Four supports hold a shelf above the deck of a small indoor robot; we need eight a year. Deck and shelf are 3.04 mm aluminium sheets, and the gap between them must be 104 mm. Both have a 4.5 mm hole for an M4 screw at each support, and screws can be put in from below the deck and from above the shelf.

The supports stand at x = ±124, y = -90 and x = ±120, y = 100. Beside the front pair, the edge of a 3 mm panel ends at x = ±119, between y = -96 and -93, so keep clear of it.

The shelf carries a 1.8 kg laptop and steadies a lifting column. Taken together, one support sees no more than about 40 N, pushing or pulling. The shelf comes off for repairs, so the joints will be undone many times.

A load of 40 N is almost nothing, so strength doesn't set the diameter; the thread does. I take 8 mm bar in 6061-T6, which leaves 2 mm of wall round an M4 thread and a ring wide enough to bear on the sheet round a 4.5 hole. The remaining section is about 38 mm², so 40 N makes 1.1 MPa. At 8 mm the front posts also stay clear of the panel's edge.

All four must be equally long or the shelf will rock, and facing both ends in the lathe gives 104 square to the axis. Each end is drilled 13 deep and tapped M4 for 10. An M4 x 10 screw through the sheet then has about 7 mm of thread in aluminium, which stands repeated undoing. The ends have 0.4 chamfers. The post needs no flange, since a screw at each end holds it. But the screws don't keep a round post from turning: as the upper one is undone, the post can turn with it and come loose from the lower one instead. So two flats are milled at mid-height, 7 across and 10 long, and a spanner holds the post there while either screw is turned. They leave about 48 mm² of solid bar, more than there is round the threads. The panel's edge is only 1.8 from a front post, too near for a spanner's jaw between them, so the front posts are fitted with their flats facing front and back, and the spanner comes from the robot's side.

The part in FreeCAD (millimetres):

```python
"""Post."""

import FreeCAD as App
import Part
from FreeCAD import Vector

LEAD_IN = 0.4  # chamfer round both ends
POST_D, POST_L, POST_THREAD = 8, 104, 10
FLATS, FLATS_L = 7, 10  # across and along, for a spanner
UP = Vector(0, 0, 1)
DOWN = Vector(0, 0, -1)

post = Part.makeCylinder(POST_D / 2, POST_L)
post = post.makeChamfer(LEAD_IN, [e for e in post.Edges if isinstance(e.Curve, Part.Circle)])
for z, way in ((0, UP), (POST_L, DOWN)):
    post = post.cut(Part.makeCylinder(4 / 2, POST_THREAD, Vector(0, 0, z), way))
    post = post.cut(Part.makeCylinder(3.3 / 2, POST_THREAD + 3, Vector(0, 0, z), way))
for x in (FLATS / 2, -FLATS / 2 - POST_D):  # flats at mid-height
    corner = Vector(x, -POST_D / 2, (POST_L - FLATS_L) / 2)
    post = post.cut(Part.makeBox(POST_D, POST_D, FLATS_L, corner))

result = post.removeSplitter()
Part.show(result)
```
